This is the floor of a slide-in power supply's case; it carries the circuit board. Positions in mm: x from the centre line (right positive), y back from the front plate, z up from the underside.

- Cover skirts and a bracket wall stand outside it, inner faces at x ±52.2. M3 screws come through them at z 11: y 47, 167 and 241 on each side.
- Bracket flanges 0.8 thick lie flush with the underside back to y 40.6 (y 36 beyond x 43). M3 screws rise through them at x -40, -8.5 and 38, y 35.5.
- The board's underside lies at z 4, fixed at x ±44.5, y 49.5, 167 and 241.
- The cover's rear face starts at y 247.1.
- A bay peg 6 wide and 2 high, at x 35, enters from the rear as far as y 238.
- An 80 N extraction pull may enter through the three front screws.
- 20,000 a year.

The base must sit inside the skirts, under the board and above the bracket flanges, with threads for nine screws. At 20,000 a year a progressive die pays, so it is one channel of 0.8 mm galvanised steel.

The walls' outer faces lie at x ±52.1, 0.1 mm inside the skirts, and stand 16 mm high, which leaves metal above the screws at z 11. The front lip steps up 0.8 mm, so the flanges fit beneath it and the underside stays flush. With all 80 N on the step, the bending stress is 80 x 0.8 / (91.6 x 0.8² / 6) = 6.6 MPa.

Plain sheet would give an M3 screw under two turns. Drawn collars make the thread 1.8 mm long, or 3.6 turns. Six 5.4 mm holes take clinched standoffs. A notch 8 mm wide and 12 mm deep clears the peg by 1 mm a side. Inside bend radii equal the sheet thickness, and a 1 mm relief separates the lip from the right corner.

The model, in FreeCAD:

```python
"""Base."""

import math

import FreeCAD as App
import Part
from FreeCAD import Vector

WIDTH, HEIGHT, LENGTH = 106, 40, 247.9
HALF = WIDTH / 2
SHEET = 0.8
CASE_R = 0.8
RELIEF = 1
FLANGE_END = 40.6
CORNER_END = 36
SEAM, NEST = 0.3, 0.1  # gaps at butt seams, and between the base's walls and the cover's skirts
CASE_END = LENGTH - SHEET - SEAM  # of the walls and the floor
LIP_X, LIP_START, LIP_ROOT, JOGGLE = (-49.3, 42.3), 31.9, 43.3, 30  # the lip steps up over the bracket flanges
LIP_SCREWS = [(x, 35.5) for x in (-40, -8.5, 38)]
SIDE_SCREW_Y, SIDE_SCREW_Z, BASE_WALL = (47, 167, 241), 11, 16
KEY_X, KEY_DEPTH = (31, 39), 12  # a notch in the floor passes the bay's peg, which an upturned module strikes
COLLAR = 1
STANDOFF_D = 5.4
MOUNTS = [(x, y) for x in (-44.5, 44.5) for y in (49.5, 167, 241)]

half = HALF - SHEET - NEST
left_start = LIP_ROOT + RELIEF / 2


def round_edges(shape, midpoints, radius):
    """Fillet the edges that have these midpoints."""
    edges = [e for e in shape.Edges if any((e.CenterOfMass - p).Length < 0.01 for p in midpoints)]
    return shape.makeFillet(radius, edges)


def trough(half, floor, radius):
    """A block with its two long bottom edges rounded."""
    block = Part.makeBox(2 * half, CASE_END - LIP_START, BASE_WALL, Vector(-half, LIP_START, floor))
    middle = (LIP_START + CASE_END) / 2
    return round_edges(block, [Vector(x, middle, floor) for x in (-half, half)], radius)


def stepped_lip():
    """The lip at the front, one sheet higher than the floor."""
    knee = FLANGE_END + SHEET / 2
    root = knee + SHEET / math.tan(math.radians(JOGGLE))
    miter = SHEET / 2 * math.tan(math.radians(JOGGLE / 2))
    points = [
        (LIP_START, SHEET), (knee - miter, SHEET), (root - miter, 0), (LIP_ROOT, 0),
        (LIP_ROOT, SHEET), (root + miter, SHEET), (knee + miter, 2 * SHEET), (LIP_START, 2 * SHEET),
    ]
    profile = Part.makePolygon([Vector(LIP_X[0], y, z) for y, z in points + points[:1]])
    lip = Part.Face(profile).extrude(Vector(LIP_X[1] - LIP_X[0], 0, 0))
    middle = sum(LIP_X) / 2
    inner_bends = [Vector(middle, knee - miter, SHEET), Vector(middle, root + miter, SHEET)]
    outer_bends = [Vector(middle, root - miter, 0), Vector(middle, knee + miter, 2 * SHEET)]
    lip = round_edges(lip, inner_bends, CASE_R)
    return round_edges(lip, outer_bends, CASE_R + SHEET)


# The U of floor and walls
base = trough(half, 0, CASE_R + SHEET).cut(trough(half - SHEET, SHEET, CASE_R))

# Front outline, with a rounded tab at the right corner
outline = [
    (-WIDTH, 0), (WIDTH, 0), (WIDTH, FLANGE_END + SEAM), (half - 2, FLANGE_END + SEAM),
    (half - 2, CORNER_END + SEAM), (LIP_X[1] + RELIEF, CORNER_END + SEAM),
    (LIP_X[1] + RELIEF, LIP_ROOT), (LIP_X[0], LIP_ROOT), (LIP_X[0], left_start), (-WIDTH, left_start),
]
front = Part.Face(Part.makePolygon([Vector(x, y, 0) for x, y in outline + outline[:1]]))
front = front.extrude(Vector(0, 0, HEIGHT))
front = round_edges(
    front, [Vector(x, CORNER_END + SEAM, HEIGHT / 2) for x in (LIP_X[1] + RELIEF, half - 2)], 0.5
)
base = base.cut(front).fuse(stepped_lip()).removeSplitter()

# Key notch
notch = Part.makeBox(KEY_X[1] - KEY_X[0], 2 * KEY_DEPTH, SHEET, Vector(KEY_X[0], CASE_END - KEY_DEPTH, 0))
notch = round_edges(notch, [Vector(x, CASE_END - KEY_DEPTH, SHEET / 2) for x in KEY_X], 1)
base = base.cut(notch)

# Drawn collars, tapped M3, on the far side of the sheet
for x, y in LIP_SCREWS:
    base = base.fuse(Part.makeCylinder((3 + SHEET) / 2, SHEET + COLLAR, Vector(x, y, SHEET)))
for side in (-1, 1):
    for y in SIDE_SCREW_Y:
        base = base.fuse(
            Part.makeCylinder(
                (3 + SHEET) / 2, SHEET + COLLAR, Vector(side * half, y, SIDE_SCREW_Z), Vector(-side, 0, 0)
            )
        )
base = base.removeSplitter()
for x, y in LIP_SCREWS:
    base = base.cut(Part.makeCylinder(3 / 2, HEIGHT, Vector(x, y, 0)))
for y in SIDE_SCREW_Y:
    base = base.cut(Part.makeCylinder(3 / 2, WIDTH, Vector(-HALF, y, SIDE_SCREW_Z), Vector(1, 0, 0)))

# Standoff holes
for x, y in MOUNTS:
    base = base.cut(Part.makeCylinder(STANDOFF_D / 2, SHEET, Vector(x, y, 0)))

result = base.removeSplitter()
Part.show(result)
```
